Close the back of a rack drawer's housing, hold its side walls at their distance, and let cables through to the moving drawer.

Datum: the housing's rear edge, on its midline, at half height.

- The housing is a folded steel channel of 1.52 mm, 430.96 wide and 173.96 high inside, with inside bend radii of 1.5. Below, it has only a 20 mm wide return at each side. The panel is spot welded to it.
- The slides end 26 in front of the datum. The drawer's side rims end 18 in front, and its back rim 7 in front, 76 above mid-height.
- Cables leave the drawer through a 44 mm bore, 11.5 above mid-height, and must swing as it moves 356. They need a soft edge and a place to tie them. Rubber edge channel for 1 mm sheet has walls of 1.2.
- Nothing may stand out behind the housing.

Dry indoor use; 4,000 a year.

The panel carries little, so it is 0.91 mm steel, laser cut, folded, and powder coated once it is welded into the housing.

Flanges of 14 mm on all four sides give laps for spot welds against top, walls and returns. They reach 15.2 mm in front of the housing's edge, short of the drawer's side rims. The panel is 0.2 mm smaller than the opening each way, so it slides in and a jig sets its depth. The flanges stop 4 mm short of the corners, which clears the housing's bends.

The window is 200 x 80 mm with 12 mm corners, so that edge channel can follow it and cables can swing. The panel sits 1.2 mm inside the housing's edge, which brings the channel's outer wall flush. Two 6 x 2.5 mm slots above the window take a cable tie.

The part in OpenSCAD (millimetres):

```openscad
/*
Rear panel. The origin is on its rear face, 1.2 in front of the housing's rear edge; +Z points to the housing's front, +Y up.
*/

$fn = 96;

HEAVY = 1.52;
LIGHT = 0.91;  // 20 gauge: thickness and inside bend radius
LIGHT_R = 0.9;
LIGHT_BEND = LIGHT + LIGHT_R;
TIP_R = 1;
RACK_H = 177;
HOUSING_W = 434;
WALL_X = HOUSING_W / 2 - HEAVY;  // inside of the sides
REAR_FIT = 0.2;  // it slides into the housing, and the welding jig sets its depth
REAR_W = 2 * WALL_X - REAR_FIT;
REAR_H = RACK_H - 2 * HEAVY - REAR_FIT;
REAR_LAP = 14;  // spot-weld laps and their room at the corners
REAR_NOTCH = 4;
REAR_WINDOW = [200, 80, 12];  // lets cables follow the drawer
TIE_SLOT = [6, 2.5];  // two slots for a cable tie over the window
TIE_PITCH = 10;
TIE_RISE = 14;
eps = 0.01;

// A square bend with its leg along +Z. From the middle of the outside corner, root points into the sheet.
module flange(corner, root, length, width, thickness = LIGHT, radius = LIGHT_R, tip = TIP_R) {
    outer = radius + thickness;
    steps = $fn / 4;
    translate(corner)
        rotate([0, 0, atan2(root[1], root[0])])
            intersection() {
                // bent sheet
                rotate([90, 0, 0])
                    linear_extrude(width + 2 * eps, center = true)
                        polygon([
                            [outer + 1, 0],
                            for (i = [0:steps])
                                let (a = 270 - 90 * i / steps)
                                    [outer + outer * cos(a), outer + outer * sin(a)],
                            [0, length + eps],
                            [thickness, length + eps],
                            for (i = [0:steps])
                                let (a = 180 + 90 * i / steps)
                                    [outer + radius * cos(a), outer + radius * sin(a)],
                            [outer + 1, thickness]
                        ]);

                // outline of the leg, with round tips
                translate([-eps, 0, 0])
                    rotate([90, 0, 90])
                        linear_extrude(outer + 1 + 2 * eps)
                            hull() {
                                translate([-width / 2, -eps])
                                    square([width, eps]);
                                for (side = [-1, 1])
                                    translate([side * (width / 2 - tip), length - tip])
                                        circle(tip);
                            }
            }
}

// Centres of a pair of slots for a cable tie, over an opening's upper edge.
function tie_slots(edge) = [for (side = [-1, 1]) [side * TIE_PITCH / 2, edge + TIE_RISE]];

module window() {
    window_r = REAR_WINDOW[2];
    offset(r = window_r)
        square([REAR_WINDOW[0] - 2 * window_r, REAR_WINDOW[1] - 2 * window_r], center = true);
}

module tie_slot() {
    hull()
        for (side = [-1, 1])
            translate([0, side * (TIE_SLOT[0] - TIE_SLOT[1]) / 2])
                circle(d = TIE_SLOT[1]);
}

module panel() {
    linear_extrude(LIGHT)
        difference() {
            square([REAR_W - 2 * LIGHT_BEND, REAR_H - 2 * LIGHT_BEND], center = true);
            window();
            for (p = tie_slots(REAR_WINDOW[1] / 2))
                translate(p)
                    tie_slot();
        }
    for (side = [-1, 1]) {
        flange([side * REAR_W / 2, 0, 0], [-side, 0, 0], REAR_LAP, REAR_H - 2 * REAR_NOTCH);
        flange([0, side * REAR_H / 2, 0], [0, -side, 0], REAR_LAP, REAR_W - 2 * REAR_NOTCH);
    }
}

panel();
```
